At the front of a measuring machine a motor sticks out from the end of a stone wall. A U-shaped sheet cover, open below and in front, goes over it. Your part closes the end and the underside; it is welded to the U, whose side walls will be trimmed to your outline.

From the wall's end face and top edge:
- The U is 217 wide inside, and its roof's underside is 70.5 up. Its bends have an inside radius of 3. It ends 4 from the wall, where a collar 3 thick is welded on.
- The motor with its plug reaches 151 out; its lowest side is 1 above the top edge.
- The cable loops out to 200. It comes back beside the motor, slopes down under it from 150 out, and enters the wall 55 below the top edge, running level for the last 35.
- The motor's plate is 16 thick and hangs down to 72 below.

Stay within 260 of the wall. It only has to withstand a hand or a knee. 60 a year, painted with the cover.

One strip of 1.5 mm DC01, 217 mm wide, closes both openings and fits between the U's side walls, where it is welded along its edges. Laser cutting and three bends suit 60 a year, and the sheet matches the cover for welding and paint.

The strip follows what lies inside. The end face stands 239 mm out, about 38 mm beyond the cable's loop. Ahead of the motor the strip runs level at 23 mm below the wall's top, back to 157 mm from the wall. From there it slopes down with the returning cable to 95 mm below, which clears the motor's plate by 21 mm. A box of full depth would be simpler, but it would hang 72 mm lower at the front for nothing.

The last bend turns the strip level, and it ends 4 mm short of the wall. All bends have a 3 mm inside radius, twice the sheet.

The model, in FreeCAD:

```python
"""Front cap nose."""

import math

import FreeCAD as App
import Part
from FreeCAD import Vector

WALL = {"t": 220}
FRONT_CAP = {"length": 239, "top": 72, "nose": -23, "knee": 157, "heel": 20, "bottom": -95}
SKIN, SKIN_R, TAB_T = 1.5, 3, 3  # the welded covers: their sheet, its inside bend radius, and their collars and tabs


def outline(corners):
    """A closed outline through corners (y, z) or (y, z, radius)."""
    spots, turns = [Vector(0, c[0], c[1]) for c in corners], []
    for k, (corner, here) in enumerate(zip(corners, spots)):
        r = corner[2] if len(corner) > 2 else 0
        if not r:
            turns.append([here])
            continue
        back = (spots[k - 1] - here).normalize()
        on = (spots[(k + 1) % len(spots)] - here).normalize()
        half = back.getAngle(on) / 2
        middle = (back + on).normalize()
        turns.append([
            here + back * (r / math.tan(half)),
            here + middle * (r / math.sin(half) - r),
            here + on * (r / math.tan(half)),
        ])
    edges = []
    for before, turn in zip(turns[-1:] + turns[:-1], turns):
        edges.append(Part.LineSegment(before[-1], turn[0]).toShape())
        if len(turn) == 3:
            edges.append(Part.Arc(*turn).toShape())
    return Part.Wire(edges)


def shifted(before, here, after, first, second):
    """A corner whose two sides are moved to their left, and the way it turns (1 is left)."""
    a, b = [Vector(0, q[0] - p[0], q[1] - p[1]).normalize() for p, q in ((before, here), (here, after))]
    turn = a.cross(b).x
    spot = Vector(0, here[0], here[1]) + (b * first - a * second) * (1 / turn)
    return spot.y, spot.z, math.copysign(1, turn)


def bent(path, t):
    """The section of a bent sheet, from its middle line: ends (y, z) and bends (y, z, inside radius)."""
    def left_side(line):
        ends = []
        for end, p, q in ((line[0], line[0], line[1]), (line[-1], line[-2], line[-1])):
            way = Vector(0, q[0] - p[0], q[1] - p[1]).normalize()
            ends.append((end[0] - way.z * t / 2, end[1] + way.y * t / 2))
        bends = []
        for k in range(1, len(line) - 1):
            y, z, turn = shifted(line[k - 1], line[k], line[k + 1], t / 2, t / 2)
            r = line[k][2]
            bends.append((y, z, r if turn > 0 else r + t))
        return [ends[0]] + bends + [ends[1]]
    return left_side(path) + left_side(path[::-1])


def nose_path(cap):
    """The middle line of the strip that closes a guideway cap's end and underside."""
    end, half = SKIN / 2 - cap["length"], SKIN / 2
    return [
        (end, cap["top"]),
        (end, cap["nose"] + half, SKIN_R),
        (-cap["knee"], cap["nose"] + half, SKIN_R),
        (-cap["heel"], cap["bottom"] + half, SKIN_R),
        (-1 - TAB_T, cap["bottom"] + half),
    ]


def cap_room(cap):
    half = WALL["t"] / 2 - SKIN
    box = Part.makeBox(2 * half, cap["length"], cap["top"] - SKIN + WALL["t"],
                       Vector(-half, -cap["length"], -WALL["t"]))
    return box.makeFillet(SKIN_R, [e for e in box.Edges if e.BoundBox.YLength > 1])


cap = FRONT_CAP

section = Part.Face(outline(bent(nose_path(cap), SKIN)))
section.translate(Vector(-WALL["t"] / 2, 0, 0))
nose = section.extrude(Vector(WALL["t"], 0, 0))
nose = nose.common(cap_room(cap)).removeSplitter()

result = nose
Part.show(result)
```
